The rear sockets of this tissue processor stand on its circuit board and poke through one large opening in the chassis. Design the plate that closes the opening round them.

Datum: y left from machine centre as seen from the front (so to the right for someone facing the plate), z up from the floor, on the chassis' vertical rear face. The opening lies within y -26 to 55, z 886 to 1,015. M3 threads are at (-37, 983), (61, 1004), (61, 933) and (-22, 863), plus one for a cable clip at (46, 884). Let through: a D-sub body, 12.4 x 30.8 mm, at (-18, 914); two fuse holders and two alarm plugs in a column, y 36.5 to 51.5, z 908 to 972; and a network cable in a grommet for a 16 mm hole at (15, 871), where the chassis has a 22 mm hole of its own. A recessed channel for two more D-subs will be welded behind a window at y -4 to 23, z 888 to 1,013. A mains switch reaches y -33.5 up to z 907; fans end at z 851. The rear panel's frame round this bay, its inner sides at y 67 and z 1,015, starts 2 mm behind the chassis face. Room air only. 400 a year.

Board sockets never line up perfectly with sheet metal, which is why the chassis has one generous opening and this plate carries the close-fitting windows. It is flat, 1.5 mm steel, laser-cut and powder-coated; steel also lets the channel be welded on.

The plate measures 112 x 166 mm. It laps the opening on every side, and its lower edge at z 856 stays 5 mm above the fans. Below z 970 the edge next to the mains switch steps in from y -45 to -30, which clears the mains switch by 3.5 mm; the upper part stays wide to reach the screw at y -37.

The single D-sub gets a 14 x 32 mm window, 0.6 mm or more clear all round. Fuses and alarm plugs share one slot, 16 x 67 mm, because separate windows would leave only slivers of metal between them.

A 16 mm hole takes the cable's grommet. Five 3.4 mm holes fit the M3 screws with some play, so the plate can be centred on the sockets before tightening.

CAD program (CadQuery, mm):

```python
"""Socket plate, in the brief's y and z. x runs rearward; the chassis' rear face is at x = 236."""

import cadquery as cq

THIN = 1.5
BAY_Y = (-95, 67)
BAY_Z = (787, 1015)
CHASSIS_X = 236
GROMMET = (15, 871)
SERVICE = (-18, 914)
CHANNEL_Y, CHANNEL_Z = (-4, 23), (888, 1013)
PLATE_HOLES, CLIP = [(-37, 983), (61, 1004), (61, 933), (-22, 863)], (46, 884)

face, top = cq.Workplane("YZ", origin=(CHASSIS_X, 0, 0)), BAY_Z[1] + 7

plate = (
    face.polyline([(-30, 856), (BAY_Y[1], 856), (BAY_Y[1], top), (-45, top), (-45, 970), (-30, 970)])
    .close()
    .extrude(THIN)
    .edges("|X")
    .edges(">Y or <Y or <Z")
    .fillet(3)
)

channel = (
    face.moveTo(sum(CHANNEL_Y) / 2, sum(CHANNEL_Z) / 2)
    .rect(CHANNEL_Y[1] - CHANNEL_Y[0], CHANNEL_Z[1] - CHANNEL_Z[0])
    .extrude(THIN)
)
service = face.moveTo(*SERVICE).rect(14, 32).extrude(THIN).edges("|X").fillet(1)
window = face.moveTo(44, 940.5).rect(16, 67).extrude(THIN).edges("|X").fillet(1)
grommet = face.moveTo(*GROMMET).circle(16 / 2).extrude(THIN)
screws = face.pushPoints(PLATE_HOLES + [CLIP]).circle(3.4 / 2).extrude(THIN)

result = plate.cut(channel).cut(service).cut(window).cut(grommet).cut(screws)
```
